Equipment hangs on two horizontal 18 mm glass-epoxy tubes between a drone's legs: a pump in its case on one, a height radar on the other. This part grips the tube from one side, and a second one grips it from the opposite side. The equipment has a flat back and is held by four M3 bolts in a rectangle centred on the tube's axis, 22 mm along it and 27 across. It should sit close to the tube. The pump with its case is the heavier load: 0.6 kg, 55 mm out from the axis, at 3 g in a hard landing. It must not turn round the tube, and the tube must not be drilled. Spray and rinsing water get everywhere. Each drone takes four, 240 a year.

The pump tries to turn round the tube with 0.6 kg × 29.4 m/s² × 55 mm, about 1 N m. Friction alone has to hold that. With 500 N in each M3 bolt, the two halves grip with 2 × 0.15 × 2,000 N × 9 mm = 5.4 N m.

I mill the saddle from 6061, which stays stiff under the bolts and doesn't creep and lose its grip as a plastic would. It is 32 mm along the tube and 38 high, with four clearance holes of 3.4 mm. Between hole and bore 2.8 mm of metal remain.

The half bore has the tube's own 9 mm radius. The split face stands 0.5 mm back from the axis, so two halves leave a gap of 1 mm and close on the tube, not on each other. The flat outer face lies 13 mm from the axis, with 4 mm of metal behind the tube.

CAD program (build123d, mm):

```python
"""Saddle."""

from build123d import *

SIDES = (-1, 1)
CLEAR = {3: 3.4, 4: 4.5, 5: 5.5}  # clearance holes by thread
LEG_D = 18
SADDLE_W, SADDLE_H, SADDLE_OUT, SADDLE_GAP, SADDLE_BOLTS = 32, 38, 13, 1, (22, 27)
SADDLE_SPOTS = [(x * SADDLE_BOLTS[0] / 2, z * SADDLE_BOLTS[1] / 2) for x in SIDES for z in SIDES]

with BuildPart() as piece:
    with BuildSketch(Plane.XZ.offset(SADDLE_GAP / 2)):
        RectangleRounded(SADDLE_W, SADDLE_H, 3)
        with Locations(*SADDLE_SPOTS):
            Circle(CLEAR[3] / 2, mode=Mode.SUBTRACT)
    extrude(amount=SADDLE_OUT - SADDLE_GAP / 2)
    Cylinder(LEG_D / 2, SADDLE_W, rotation=(0, 90, 0), mode=Mode.SUBTRACT)

result = piece.part
```
